- Holds a tap board against one coil of a dry-type transformer. The board in turn holds down the feet of five copper tabs. Each board gets two of these parts, one at each end.
- Coil: 105 mm wide, 147 mm deep, 166 mm high, with vertical corners of 24.5 mm radius. An iron leg runs through it, and any closed turn round it picks up 1.64 V.
- Board: 50 mm wide, 88 mm high, centred on a 105 mm face. Its outer face stands 9 mm proud of the coil, and its lower end is level with the coil's.
- Live tabs come out through 13 mm holes in the board, centred 18 to 70 mm above that end.
- The next coil is 15 mm away and carries the same parts at the same heights. Cooling air rises between them.
- Load: 250 N outward on the board when a tap bolt is tightened carelessly.
- Copper at about 120 °C; the finished coil is varnished and baked.
- 3000 a year.

The part has to press a board onto a hot coil without closing an electrical circuit round the iron leg. A steel strap would be a shorted turn at 1.64 V, so this is glass tape, wound under tension and then varnished with the coil.

Winding gives the shape directly. The tape lies flat across the 50 mm board, runs straight from its edges to the coil's round corners, and follows the coil round the back. From each board edge it slopes back at about 38°, and that slope is what pulls the board inward.

The build is 10 mm wide and 1 mm thick. If one band takes the whole 250 N, its tension is 250 / (2 × sin 38°) ≈ 200 N, or 20 MPa over 10 mm².

Each end of the board has 11.5 mm of plain face before the first hole, so a 10 mm band set flush with the end stays 1.5 mm clear of it. At 1 mm thick, two neighbouring bands still leave 13 mm for air.

CAD program (build123d, mm):

```python
"""Tap band. Glass tape, wound tight round the coil and over an end of the tap board."""

from math import acos, degrees
from build123d import *

LEG_W = 60
STACK = 76
SLEEVE_PLAY = 1
SLEEVE_R = 3
SLEEVE_T, SECONDARY_T, DUCT, BARRIER_T, PRIMARY_T, WRAP_T = 2, 8.5, 10, 1, 9, 1  # from the leg outward
WEDGE_T = 4
TAP_T = 3
TAP_BOARD_W = 50
TAP_BOARD_T = 6
BAND_W = 10
BAND_T = 1
BARRIER_AT = SLEEVE_T + SECONDARY_T
PRIMARY_AT = BARRIER_AT + BARRIER_T
DUCT_Y = STACK / 2 + WEDGE_T + BARRIER_AT
WRAP_AT = PRIMARY_AT + PRIMARY_T
COIL_Y = DUCT_Y + DUCT + BARRIER_T + PRIMARY_T + WRAP_T


def coil_outline(out, duct):
    """Width, depth and corner radius, `out` from the mandrel; the ducts lie in front and behind only."""
    return LEG_W + 2 * (SLEEVE_PLAY + out), STACK + 2 * (WEDGE_T + duct + out), SLEEVE_R + out


width, depth, radius = coil_outline(WRAP_AT + WRAP_T, DUCT)
centre, edge = Vector(width / 2 - radius, radius - depth / 2), Vector(TAP_BOARD_W / 2, -COIL_Y - TAP_T - TAP_BOARD_T)
reach = edge - centre
tangent = centre + reach.normalized().rotate(Axis.Z, degrees(acos(radius / reach.length))) * radius
with BuildSketch() as inside:
    RectangleRounded(width, depth, radius)
    Polygon(edge, tangent, (-tangent.X, tangent.Y), (-edge.X, edge.Y), align=None)
with BuildPart() as band:
    with BuildSketch():
        offset(inside.sketch, BAND_T)
        add(inside.sketch, mode=Mode.SUBTRACT)
    extrude(amount=BAND_W / 2, both=True)

result = band.part
```
